Stator discs of 0.5 mm sheet, split into halves and 158.6 mm across, lie 10 mm apart in a turbomolecular pump, and this part holds two neighbours at that distance while a rotor row, 150 mm across, turns inside it at 48,000 rpm. Measured from the lower disc's underside, it presses on that disc's rim at 0.5 mm and carries the next disc at 10 mm; it centres on the piece below, whose 158.94 mm spigot rises from a step at −2.5 mm to the datum, offers the same spigot to the piece above, and slides into a 162 mm housing bore. It is fitted after the rotor, a rubber ring squeezes the whole stack lengthwise, a broken blade of 0.5 g may strike from inside at about 330 m/s, and 2,000 are needed a year for use in high vacuum.

Two jobs set the shape: a true 10 mm pitch, and disc halves that cannot drift apart. I turn a closed ring, 12 mm high, from 6061-T6. Its 152 mm bore passes the 150 mm rotor with 1 mm all round, so it needs no split.

A skirt, 2.5 mm deep and 159 mm inside, goes round both the disc rim and the spigot below, with 0.03 mm of play on the spigot. Its mouth opens by 0.5 mm over the first millimetre, to find the spigot. The skirt ends 0.5 mm above the step below, so the squeeze of the stack passes through the sheet rim and grips it over a width of 3.3 mm.

The outside is 161.94 mm across. That leaves 0.03 mm to the housing, which backs the ring when a blade strikes it.

The model, in FreeCAD:

```python
"""Lower spacer. Heights count from the skirt's foot, 2 mm below the lower disc's underside."""

import FreeCAD as App
import Part
from FreeCAD import Vector

ROW_HEIGHT = 4
BORE_R = 76
STACK_R = 81
NEST_R, NEST_H = 79.5, 2.5
GAP = 1
PLAY = 0.03
FOIL = 0.5


def section(outside, inside):
    """Half section of a turned piece, between two contours that both rise."""
    points = [Vector(r, 0, z) for r, z in outside + inside[::-1]]
    return Part.Face(Part.makePolygon(points + points[:1]))


def spigot(top):
    """The stator halves lie on it, and the skirt of the next spacer goes round both."""
    return [(STACK_R - PLAY, top - NEST_H), (NEST_R - PLAY, top - NEST_H), (NEST_R - PLAY, top)]


SKIRT = [(NEST_R + 0.5, 0), (NEST_R, 1), (NEST_R, NEST_H), (BORE_R, NEST_H)]


def spacer_contour(row_height):
    """The spacer over a stator row."""
    return [(STACK_R - PLAY, 0)] + spigot(NEST_H + 2 * (row_height + GAP) - FOIL)


outside = spacer_contour(ROW_HEIGHT)
profile = section(outside, SKIRT + [(BORE_R, outside[-1][1])])
spacer = profile.revolve(Vector(0, 0, 0), Vector(0, 0, 1), 360)

result = spacer
Part.show(result)
```
